In each of a toy's three gear trains, this gear takes the drive from the motor round a right angle and on to the next wheel. That makes 450,000 a year. Heights are along the gear's own shaft, from the motor's axis.
1. The motor's bevel pinion has 10 teeth, profile shift +0.25. They mesh from 6.4 to 8.3 mm out from the gear's shaft, where their module grows from 0.43 to 0.55, and the step here is 3:1.
2. The next wheel has 30 teeth of module 0.5, profile shift -0.25. Its shaft is 10.5 mm away, and its face runs from -1 to +1 mm.
3. The gear turns on a fixed steel pin of 2 mm, between bosses at -4.95 and +1.65 mm.
4. The motor gives at most 1.9 mN m and runs at 7,800 rpm. The gearbox is greased once, for life.

Two meshes at right angles have to fit in 6.6 mm between the bosses, so both sets of teeth belong in one moulding. Acetal runs on a steel pin with little grease, and one shot forms every tooth.

A step of 3:1 on 10 teeth asks for 30 crown teeth. They stand on a web 1.1 mm thick and 16.7 mm across. The centre distance sets the second row: 10.5 = 0.5 x (12 + 30) / 2, so the pinion has 12 teeth. A shift of +0.25 thickens their roots and matches the wheel's -0.25.

The load is small. The crown carries 3 x 1.9 = 5.7 mN m, which is 1.9 N on the pinion's 3 mm pitch radius.

The bore is 2.2 mm, a running fit. The gear is 6.3 mm long, which leaves 0.15 mm of play at each end. All teeth face the same way, so the mould opens straight and the gate sits on the plain back.

The model, in build123d:

```python
"""Crown gear."""

import math
from build123d import *

DRAFT = 0.6
PLAY = 0.2
SHAFT = 2
MODULE, PRESSURE, SHIFT, BACKLASH = 0.5, 20, 0.25, 0.12  # shift and backlash in modules
PINION_Z = 10
WHEEL_Z = 30
CROWN_PINION_Z = 12
STAGE = 2.5
CROWN_TEETH, CROWN_BACK, FIRST_WHEEL = (6.4, 8.3), -4.8, -1
CROWN_CONE = math.degrees(math.atan(WHEEL_Z / PINION_Z))
CUT = Mode.SUBTRACT


def spot(axis, at, level):
    """A place of the side view ("y") or of the plan ("z"), at that level along the axis."""
    return Vector(at[0], level, at[1]) if axis == "y" else Vector(at[0], at[1], level)


def peg(axis, at, d, root, tip, draft=DRAFT):
    """A boss that is d across at its root, or a hole that is d across at its mouth."""
    start, end = spot(axis, at, root), spot(axis, at, tip)
    plane, long = Plane(start, z_dir=end - start), abs(tip - root)
    return Solid.make_cone(d / 2, d / 2 - long * math.tan(math.radians(draft)), long, plane) if draft else Solid.make_cylinder(d / 2, long, plane)


def pin(axis, at, d, root, tip):
    return peg(axis, at, d, root, tip, 0)


def flank(teeth, shift):
    """One side of an involute tooth from root to tip: radius in modules, and angle from the tooth's middle."""
    pressure = math.radians(PRESSURE)
    base, root, tip = teeth / 2 * math.cos(pressure), teeth / 2 - 1.25 + shift, teeth / 2 + 0.9 + shift
    involute = lambda a: math.tan(a) - a
    half = lambda r: (math.pi / 2 + 2 * shift * math.tan(pressure) - BACKLASH) / teeth + involute(pressure) - involute(math.acos(min(base / r, 1)))
    foot = max(base, root)
    return [(r, half(r)) for r in (*([root] if root < foot - 0.1 else []), foot, 0.55 * foot + 0.45 * tip, tip)]


def tooth(side, place):
    """The edges of one tooth; place turns a radius and an angle into a point."""
    up, down = [place(r, -a) for r, a in side], [place(r, a) for r, a in reversed(side)]
    edges = [Edge.make_three_point_arc(*up[-3:]), Edge.make_line(up[-1], down[0]), Edge.make_three_point_arc(*down[:3])]
    return [Edge.make_line(*up[:2]), *edges, Edge.make_line(*down[-2:])] if len(side) > 3 else edges


def toothed(teeth, edges):
    """The closed outline of so many teeth about z."""
    ring = [[edge.rotate(Axis.Z, 360 * k / teeth) for edge in edges] for k in range(teeth)]
    return Wire([edge for this, following in zip(ring, ring[1:] + ring[:1]) for edge in (*this, Edge.make_line(this[-1] @ 1, following[0] @ 0))])


def spur(teeth, shift):
    return Face(toothed(teeth, tooth(flank(teeth, shift), lambda r, a: Vector(MODULE * r * math.cos(a), MODULE * r * math.sin(a)))))


def bevel_ray(teeth, cone, r, a):
    """For a point of the equivalent spur tooth: the slope of its ray from the apex, and its angle about the axis."""
    cone = math.radians(cone)
    return math.tan(cone + math.atan((r - teeth / 2 / math.cos(cone)) * 2 * math.sin(cone) / teeth)), a / math.cos(cone)


def crown_tooth():
    """One tooth of the flat bevel gear, on +x, standing on its web."""
    def end(x):
        def place(r, a):
            slope, angle = bevel_ray(WHEEL_Z, CROWN_CONE, r, a)
            return Vector(x, x * math.tan(angle), -x / slope / math.cos(angle))
        edges = tooth(flank(WHEEL_Z / math.cos(math.radians(CROWN_CONE)), -SHIFT), place)
        feet = [edges[-1] @ 1, *(Vector(p.X, p.Y * 1.04, CROWN_BACK + 0.6) for p in (edges[-1] @ 1, edges[0] @ 0)), edges[0] @ 0]
        return Wire([*edges, *(Edge.make_line(p, q) for p, q in zip(feet, feet[1:]))])
    return Solid.make_loft([end(x) for x in CROWN_TEETH], ruled=True)


with BuildPart() as gear:
    add(pin("z", (0, 0), 2 * CROWN_TEETH[1] + 0.1, CROWN_BACK, CROWN_BACK + 1.1))
    with PolarLocations(0, WHEEL_Z):
        add(crown_tooth())
    with BuildSketch(Plane.XY.offset(CROWN_BACK + 1)):
        add(spur(CROWN_PINION_Z, SHIFT))
    extrude(amount=FIRST_WHEEL + STAGE - CROWN_BACK - 1)
    add(pin("z", (0, 0), SHAFT + PLAY, -10, 10), mode=CUT)

result = gear.part
```
